In a plasma chamber's wafer lift, a 21.96 mm shaft slides through the floor of a well into a bellows, and wafer chips must not follow it. Seen in service, from the well's floor: the throat is 26 mm wide and 5.4 deep, the bellows below it is 29 mm inside, and the shaft's wide head rises to 57 mm below the floor. Above, the lift's hub comes down to 6 mm over the floor. The well has three M3 threads on a 37 mm circle. The shaft can stand 0.54 mm off centre from load and play, and nothing may touch it. It sees vacuum and oxygen plasma and must come out for cleaning; 200 a year.

Nothing may rub, so this is a close gap and not a seal. The collar's bore is 23.2 mm, which leaves 0.62 mm around the shaft against 0.54 of possible offset.

The collar stands 5 mm above the floor, 1 mm under the hub, and its outside slopes at 45 degrees, so chips slide off into the well. Fine dust that still passes falls through a sleeve 54 mm long, past the folds, onto the shaft's head; 3 mm remain at the end of travel. The sleeve is 25.6 mm outside, 1.7 clear of the bellows, and 23.6 inside.

A spigot of 25.96 mm, 4 long, centres it in the throat, and a 2 mm flange takes the three M3 screws from the well side.

I turn it from 6061-T6, with bore, spigot and seat in one chucking, since a gap this small depends on them being concentric. Hard anodising resists the plasma; spigot and seat stay bare to earth it.

CAD program (CadQuery, mm):

```python
"""Bellows shield. z = 0 is the well's floor, and +z points down in service. Its collar stands 5 above the floor, under the lift's hub, and sheds chips outward; it stands 0.6 clear of the shaft.

Dust that passes falls through the sleeve, past the folds, onto the shaft's head. It comes out through the well for cleaning."""

import cadquery as cq

CLEAR = {2: 2.4, 2.5: 2.7, 3: 3.4, 4: 4.5, 5: 5.5, 6: 6.6}
PILOT_PLAY = 0.04  # of a spigot or stud that locates
FINE_BREAK = 0.2
LEAD_IN = 0.6
WELL_THROAT = 26
SHIELD_D, SHIELD_T, SHIELD_CIRCLE, SHIELD_BORE, SHIELD_SPIGOT_H = 44, 2, 37, 23.2, 4
COLLAR_H, COLLAR_LAND, SLEEVE_D, SLEEVE_BORE, SLEEVE_L = 5, 0.5, 25.6, 23.6, 54

bore, spigot, relief = SHIELD_BORE / 2, (WELL_THROAT - PILOT_PLAY) / 2, SLEEVE_BORE / 2
crest = bore + COLLAR_LAND

shield = (
    cq.Workplane("XZ")
    .polyline([(bore, -COLLAR_H), (crest, -COLLAR_H), (crest + COLLAR_H - SHIELD_T, -SHIELD_T), (SHIELD_D / 2, -SHIELD_T),
               (SHIELD_D / 2, 0), (spigot, 0), (spigot, SHIELD_SPIGOT_H), (SLEEVE_D / 2, SHIELD_SPIGOT_H + LEAD_IN),
               (SLEEVE_D / 2, SLEEVE_L), (relief, SLEEVE_L), (relief, relief - bore), (bore, 0)])
    .close()
    .revolve(360, (0, 0, 0), (0, 1, 0))
)
shield = shield.edges(cq.selectors.RadiusNthSelector(-1)).chamfer(FINE_BREAK)
shield = shield.edges(">Z").chamfer(FINE_BREAK)

holes = (
    cq.Workplane("XY")
    .polarArray(SHIELD_CIRCLE / 2, -90, 360, 3)
    .circle(CLEAR[3] / 2)
    .extrude(-SHIELD_T)
)

result = shield.cut(holes)
```
